The driven axle of a toy car, with both rear wheels fast on it. Distances are from its middle.
- One drive gear grips it from 14.6 to 22.9 mm on the left.
- Plain plastic bearings: 23.2 to 28.8 mm on the left, 24.0 to 28.8 mm on the right.
- A display pinion grips it from 29.0 to 34.7 mm on each side.
- A wheel grips it from 39.3 to 49 mm on each side and bottoms on its end.
- All these parts are plastic and will be bored to suit the axle.
- The drive gear goes on first, then the axle enters the bearings, then pinions and wheels follow from the ends.
- Torque up to 0.105 N m.
- A child pushes across a tyre with 90 N, 52.2 mm from the middle; the axle must not stay bent. It may also pull a wheel outward, along the axle, with 90 N.
- Indoor use, some damp. 200,000 a year.

Bending sets the diameters. A plain 2.5 mm rod would see 90 x 23.4 / 1.53, about 1,370 MPa, at the bearing's edge and would stay bent. So the axle is 3.5 mm in the bearings, 3 mm under the pinions and 2.5 mm under the wheels. The worst sections are the inner ends of the thinner parts: 779 MPa at 3 mm and 742 MPa at 2.5 mm. Boron steel hardened to yield above 900 MPa carries both.

The steps also serve assembly. Each gripped length is knurled, and a knurl stands 0.1 mm proud. The pinion seats pass through the bearings, and the wheel seats through the pinions, without scraping a bore.

At 200,000 a year the ends are reduced in dies from wire, which wastes no metal. Cones at 30° to the axis join the diameters, each ending inside the lead-in of the next part's bore. The axle is 98 mm long, chamfered at both ends and nickel plated against damp.

CAD program (FreeCAD, mm):

```python
"""Rear axle. Stepped, so that each knurl passes freely through the bearings and gears that sit further in. 90 N across a tyre bends no step over 800 MPa."""

import math
import FreeCAD as App
import Part
from FreeCAD import Vector

TIGHT = 0.05
END_PLAY = 0.2
LEAD_IN = 0.3
TYRE_INNER_Y = 43
HUB_BOSS_Z = -3.7
AXLE_D = 2.5
AXLE_L = 98
REAR_AXLE_D = 3.5
SEAT_D = 3
STEP_CONE = 30
JOURNAL_Y = 28.8


def tan(degrees):
    return math.tan(math.radians(degrees))


def turned(corners):
    """Revolves an outline of (radius, z) about z."""
    points = [Vector(r, 0, z) for r, z in corners]
    face = Part.Face(Part.makePolygon(points + points[:1]))
    return face.revolve(Vector(0, 0, 0), Vector(0, 0, 1), 360)


def rod_profile(d, length):
    """Chamfered steel rod along z, about its middle."""
    return [(0, -length / 2), (d / 2 - LEAD_IN, -length / 2), (d / 2, LEAD_IN - length / 2), (d / 2, length / 2 - LEAD_IN), (d / 2 - LEAD_IN, length / 2), (0, length / 2)]


def step_down(large, small, z):
    """The cone between two diameters of a shaft; it ends in the lead-in of the bore whose mouth is at z."""
    end = z + LEAD_IN - TIGHT
    return [(large / 2, end - (large - small) / 2 / tan(STEP_CONE)), (small / 2, end)]


def rear_axle_profile():
    half = [*step_down(REAR_AXLE_D, SEAT_D, JOURNAL_Y + END_PLAY), *step_down(SEAT_D, AXLE_D, TYRE_INNER_Y + HUB_BOSS_Z), *rod_profile(AXLE_D, AXLE_L)[3:]]
    return [*((r, -z) for r, z in reversed(half)), *half]


# knurled under the axle gear, the pinions and the hubs; the knurls are drawn plain
axle = turned(rear_axle_profile())

result = axle
Part.show(result)
```
